- Lowest plate of a humanoid's torso frame: it joins the box above to the pelvis below.
- Datum: the plate's underside, on the robot's middle; x left, y back.
- Below stand two braces at x = ±28, with M4 threads at y = −30, 10 and 55. The pelvis's top edge lies at y = 83, with M4 threads at x = ±42 and ±62 and 4 mm dowels at x = ±52.
- Above stand side plates at x = ±84, with M4 threads at y = −30, 2, 36 and 68 and dowels at y = −14 and 52. All dowels stand out 4 mm.
- The battery rests on top. Its tab needs two M4 threads facing back, at x = ±30, y = 122, 4 mm up.
- An inertial unit hangs below on M3 screws at x = 0, y = 20 and 60. A resistor sits on top, on M3 screws at x = 28 and 72, y = −22.
- The legs' cables pass near the front, in the middle.
- A leg can put 270 N m about x through the joint. 300 a year.

Everything meets here at right angles, so a flat plate is enough. It is milled from 6061, 8 mm thick. The battery's threads decide that: M4 in the rear edge leaves 2 mm of metal above and below.

The outline is 180 mm wide and tapers to 120 mm at the back, where it reaches y = 122 for the battery's tab.

Screws to braces and pelvis go in from above, those to the side plates from below. These heads are sunk by 4.2 mm, so the battery can lie flat, and 3.8 mm remain under each head. With 270 N m about x, the end screws of the side plates take 270,000 × 49 / 10,760 = 1.2 kN each, which is light work for an M4.

Reamed sockets 4.5 mm deep take the dowels, so the screws needn't locate anything. A slot of 36 × 26 mm passes the cables. Holes lie in two faces and one edge, all within reach of three axes.

The part in CadQuery (millimetres):

```python
"""Floor. Drawn at its height in the robot: z = 0 is the ground, and the plate's underside lies at z = 1016."""

import cadquery as cq

LEFT, RIGHT = 1, -1
LEAD = 0.4  # lead-in chamfer
PITCH = {2: 0.4, 2.5: 0.45, 3: 0.5, 4: 0.7, 5: 0.8, 6: 1, 8: 1.25}
CLEAR = {2: 2.4, 2.5: 2.9, 3: 3.4, 4: 4.5, 5: 5.5, 6: 6.6, 8: 9}  # ISO 273, medium
CAP_HEAD = {2: 3.8, 2.5: 4.5, 3: 5.5, 4: 7, 5: 8.5, 6: 10, 8: 13}  # ISO 4762
DOWEL_FIT = 0.02
ROLL_MOUNT_Y = 91
PLATE = 8
FLOOR_Z = 1016
SIDE_X = 80
KEEL_X = 24
FRAME_FRONT = -40
RESISTOR_AT = (50, -22)
SIDE_BOLTS = (-30, 2, 36, 68)
KEEL_BOLTS = (-30, 10, 55)
FRAME_DOWEL = 4
SIDE_DOWELS = (-14, 52)


def reamed(d, depth):
    """A blind dowel hole, with the drill deeper than the reamer."""
    drill = round(d - 0.2, 1)
    return (
        cq.Workplane("XZ")
        .polyline([
            (0, 0),
            (d / 2 + LEAD, 0),
            (d / 2, -LEAD),
            (d / 2, -depth),
            (drill / 2, -depth),
            (drill / 2, -depth - 0.6),
            (0, -depth - 0.6),
        ])
        .close()
        .revolve(360, (0, 0), (0, 1))
        .val()
    )


FLOOR_TOP = FLOOR_Z + PLATE
SIDE_MID, KEEL_MID = SIDE_X + PLATE / 2, KEEL_X + PLATE / 2
PELVIS_MID = ROLL_MOUNT_Y - PLATE
SIDE_SPOTS = [(side * SIDE_MID, y) for side in (LEFT, RIGHT) for y in SIDE_BOLTS]
KEEL_SPOTS = [(side * KEEL_MID, y) for side in (LEFT, RIGHT) for y in KEEL_BOLTS] + [(x, PELVIS_MID) for x in (-62, -42, 42, 62)]
PELVIS_PINS = [(side * 52, PELVIS_MID) for side in (LEFT, RIGHT)]
SIDE_PINS = [(side * SIDE_MID, y) for side in (LEFT, RIGHT) for y in SIDE_DOWELS]
BATTERY_BACK = 122
INERTIAL_WIDE, RESISTOR_WIDE = 30, 34

INERTIAL_EARS = [(0, 40 + side * (INERTIAL_WIDE / 2 + 5)) for side in (LEFT, RIGHT)]
RESISTOR_EARS = [(RESISTOR_AT[0] + side * (RESISTOR_WIDE / 2 + 5), RESISTOR_AT[1]) for side in (LEFT, RIGHT)]

dowel_socket = reamed(FRAME_DOWEL + DOWEL_FIT, 4.5)

# the legs' cables
cable_opening = (
    cq.Workplane("XY", origin=(0, -21, FLOOR_Z))
    .rect(36, 26)
    .extrude(PLATE)
    .edges("|Z")
    .fillet(6)
)

piece = (
    cq.Workplane("XY", origin=(0, 0, FLOOR_Z))
    .polyline([(-90, FRAME_FRONT), (90, FRAME_FRONT), (90, 88), (60, BATTERY_BACK), (-60, BATTERY_BACK), (-90, 88)])
    .close()
    .extrude(PLATE)
    .cut(cable_opening)
)

# from the top
piece = (
    piece.faces(">Z")
    .workplane(origin=(0, 0, FLOOR_TOP))
    .pushPoints(KEEL_SPOTS)
    .cboreHole(CLEAR[4], CAP_HEAD[4] + 0.6, 4.2)
    .pushPoints(INERTIAL_EARS + RESISTOR_EARS)
    .hole(3)
    .pushPoints(SIDE_PINS)
    .cutEach(lambda loc: dowel_socket.moved(loc), True)
)

# from the underside, where the workplane's y axis points to -y
piece = (
    piece.faces("<Z")
    .workplane(origin=(0, 0, FLOOR_Z))
    .pushPoints([(x, -y) for x, y in SIDE_SPOTS])
    .cboreHole(CLEAR[4], CAP_HEAD[4] + 0.6, 4.2)
    .pushPoints([(x, -y) for x, y in PELVIS_PINS])
    .cutEach(lambda loc: dowel_socket.moved(loc), True)
)

# blind threads in the back edge, with the tap drill two pitches deeper
piece = (
    piece.faces(">Y")
    .workplane(origin=(0, BATTERY_BACK, FLOOR_Z + PLATE / 2))
    .pushPoints([(-30, 0), (30, 0)])
    .hole(4, 10)
    .pushPoints([(-30, 0), (30, 0)])
    .hole(4 - PITCH[4], 10 + 2 * PITCH[4])
)

result = piece
```
